Between the first bone and the tip of a robot thumb sits a segment that must carry both joints and enclose the links and two springs that run through it. Its lower joint is a 2 mm pin through a hub 14.8 mm wide; the upper one, with a hub of the same width, lies 22.5 mm higher and 5.5 mm toward the grip side. A link 1.5 mm thick, 6.25 to 7.75 mm from the middle plane on one side, drives the segment through a 2 mm pin 5 mm to the grip side of the lower joint, with about 180 N; it comes up from below and swings through about 46° against the segment, from 33° toward the back with the thumb open to 12° toward the grip side with it closed. The surface is visible and handled, in dry rooms. Production is 2,000 a year.

Enclosing the mechanism and holding pins on both sides suggests a tube. Mine is 18.2 mm wide and 17 mm deep with 1.2 mm walls, which leaves 15.8 mm inside for the hubs. Pins are pressed into both walls and turn in the hubs.

The link's pin would be a cantilever if only the outer wall held it. A rib inside, 1.15 mm thick, takes its other end. The link runs in the 1.85 mm slot between rib and wall. Each side carries 90 N, under 50 MPa on the metal at the pin.

The lower edge is cut back, more so on the link's side, where it swings out. The upper edge rises round the end joint and drops behind it, where the tip's heel comes down as the thumb opens.

A tube with a rib inside is awkward to mill, and 2,000 a year suit investment casting. 316 steel can be polished and needs no coating.

CAD program (FreeCAD, mm):

```python
"""Thumb middle."""

import math

import FreeCAD as App
import Part
from FreeCAD import Vector

X = Vector(1, 0, 0)
TIGHT = 1.98
EYE_R = 2.2
THUMB_MIDDLE = (-5.5, 22.5)
THUMB_CRANK = (-5, 0)
THUMB_SECTION, THUMB_WALL = (9.1, -11.5, 5.5, 5.4), 1.2
THUMB_LINK_X = 6.25
CLEVIS = (4.9, THUMB_LINK_X - 0.2)  # the rib that bears the inner end of the long link's pin


def outline(corners):
    """A face drawn anticlockwise round corners (u, v) and circles (u, v, r); a negative r is a hollow."""
    circles = [(Vector(c[0], c[1], 0), c[2] if len(c) > 2 else 0) for c in corners]
    pairs = list(zip(circles, circles[1:] + circles[:1]))
    normals = [math.atan2(b.y - a.y, b.x - a.x) - math.acos((r - s) / (b - a).Length) for (a, r), (b, s) in pairs]
    edges = []
    for k, ((a, r), (b, s)) in enumerate(pairs):
        before, after = normals[k - 1], normals[k]
        if r:
            sweep = (after - before) % math.copysign(2 * math.pi, r)
            points = [a + Vector(math.cos(t), math.sin(t), 0) * r for t in (before, before + sweep / 2, after)]
            edges.append(Part.Arc(*points).toShape())
        normal = Vector(math.cos(after), math.sin(after), 0)
        edges.append(Part.LineSegment(a + normal * r, b + normal * s).toShape())
    return Part.Face(Part.Wire(edges))


def upright(corners, z, height):
    """A prism with its outline in (x, y), from z upwards."""
    solid = outline(corners).extrude(Vector(0, 0, height))
    solid.translate(Vector(0, 0, z))
    return solid


def across(corners, x, width):
    """A prism with its outline in (y, z), from x along +X."""
    solid = outline(corners).extrude(Vector(0, 0, width))
    solid.Placement = App.Placement(Vector(x, 0, 0), App.Rotation(Vector(1, 1, 1), 120))
    return solid


def tube_section(half, near, far, corner, wall=0):
    x, radius = half - corner, corner - wall
    return [(-x, near + corner, radius), (x, near + corner, radius), (x, far - corner, radius), (-x, far - corner, radius)]


def reamed(point, end):
    """A pin hole from outside the +X wall to x = end."""
    start = THUMB_SECTION[0] + 1
    return Part.makeCylinder(TIGHT / 2, start - end, Vector(start, *point), -X)


def middle_body(wall=0):
    body = upright(tube_section(*THUMB_SECTION, wall), -10, 36)
    if wall:
        rib = [(-12, -11), (THUMB_CRANK[0] + EYE_R, -11), (*THUMB_CRANK, EYE_R), (-12, 4)]
        body = body.cut(across(rib, CLEVIS[0], CLEVIS[1] - CLEVIS[0]))
        body = body.cut(across([rib[0], (-8.5, -11), (-8.5, 2.5), (-12, 2.5)], CLEVIS[0], 4))  # its root
        half = (THUMB_SECTION[0] - wall - CLEVIS[1]) / 2
        slot = [(CLEVIS[1] + half, THUMB_CRANK[0] - reach, half) for reach in (0, EYE_R)]
        body = body.fuse(upright(slot, -10, 36)).removeSplitter()  # the long link's slot keeps its width into the tube's corner
    return body


def middle_top():
    return across([(-30, 22), (-9, 22), (*THUMB_MIDDLE, -2.6), (-2.3, 18.7), (6, 17.3), (30, 17.3), (30, 50), (-30, 50)], -30, 60)


def middle_foot():
    foot = across([(-13, -11), (7, -11), (7, -5.4), (3, -6), (-1, -8.2), (-13, -8.2)], -10, 20)
    swing = across([(-0.5, -11), (7, -11), (7, -2.6), (-0.5, -2.6)], 3, 7)  # the long link swings out here
    return foot.fuse(swing).removeSplitter()


def thumb_middle_casting():
    segment = middle_body()
    for hollow in (middle_body(THUMB_WALL), middle_top(), middle_foot()):
        segment = segment.cut(hollow)
    return segment.removeSplitter()


segment = thumb_middle_casting()
through = -THUMB_SECTION[0] - 1
for point, end in (((0, 0), through), (THUMB_MIDDLE, through), (THUMB_CRANK, CLEVIS[0] - 1)):
    segment = segment.cut(reamed(point, end))

result = segment.removeSplitter()
Part.show(result)
```
